Job: the top end of a robot's neck. The plate is welded on a steel neck tube of 90 mm outside diameter, carries the bracket that holds the head, and closes most of the opening under the helmet so that nobody looks up into the wiring.

Datum is the neck's axis, y rearward. The head bracket stands on top with four M4 screws at (±22, ±14); the head weighs about 3 kg in all. Its cables come up the middle of the neck through a grommet for a 20 mm hole. At the plate's level the helmet's inside is an oval, 110 mm wide, reaching 76 mm ahead of the axis and 51 mm behind. The helmet's halves close round the plate from front and back and mustn't touch it. Make it for 150 robots a year.

Once the neck is welded, nobody can hold a nut under this plate, so the bracket's screws need threads in it. S235 at 4 mm gives M4 nearly six turns and welds to the tube. It is a plain laser-cut blank, tapped and painted.

The helmet reaches further forward than back, so a round plate on the axis would leave a wide gap under the chin. I use a slot shape, 116 long and 96 wide, set 10 mm forward. It ends 68 mm ahead and 48 behind, and fills most of the oval. It leaves over 2 mm to the helmet at the front flanks and 3 mm behind. A slot 122 long and 100 wide, set 10.5 mm forward, would fill more, but come too close: 0.5 mm would be left behind, and only 0.2 mm at the front flanks, 44 mm to each side and 45 mm ahead of the axis. Paint and the scatter of the helmet's shells take more than that, so it would touch. A true weld wouldn't help, as the helmet is held by the bracket and moves with this plate.

The slot leaves a 3 mm ledge beside and behind the tube for the weld, enough for a 2 mm fillet. The cable hole is 20 mm, on the axis.

The model, in FreeCAD:

```python
"""Chin plate. It shuts the helmet's underside and carries the head bracket."""

import FreeCAD as App
import Part
from FreeCAD import Vector

PLATE_T = 4
NECK_T = PLATE_T
HEAD_SCREWS = (44, 28)
CHIN_PLATE = (116, 96)  # clears the helmet by over 2 mm all round
CHIN_PLATE_Y = -10
GROMMET_HOLE = 20


def grid(span_x, span_y, at=(0, 0)):
    return [(at[0] + i * span_x / 2, at[1] + k * span_y / 2) for i in (-1, 1) for k in (-1, 1)]


length, width = CHIN_PLATE
r = width / 2
y_top = CHIN_PLATE_Y + (length - width) / 2
y_low = CHIN_PLATE_Y - (length - width) / 2

outline = Part.Wire([
    Part.Arc(Vector(r, y_top, 0), Vector(0, y_top + r, 0), Vector(-r, y_top, 0)).toShape(),
    Part.LineSegment(Vector(-r, y_top, 0), Vector(-r, y_low, 0)).toShape(),
    Part.Arc(Vector(-r, y_low, 0), Vector(0, y_low - r, 0), Vector(r, y_low, 0)).toShape(),
    Part.LineSegment(Vector(r, y_low, 0), Vector(r, y_top, 0)).toShape(),
])
plate = Part.Face(outline).extrude(Vector(0, 0, NECK_T))

holes = [Part.makeCylinder(GROMMET_HOLE / 2, NECK_T + 2, Vector(0, 0, -1))]
for x, y in grid(*HEAD_SCREWS):
    holes.append(Part.makeCylinder(2, NECK_T + 2, Vector(x, y, -1)))
plate = plate.cut(holes)

result = plate
Part.show(result)
```
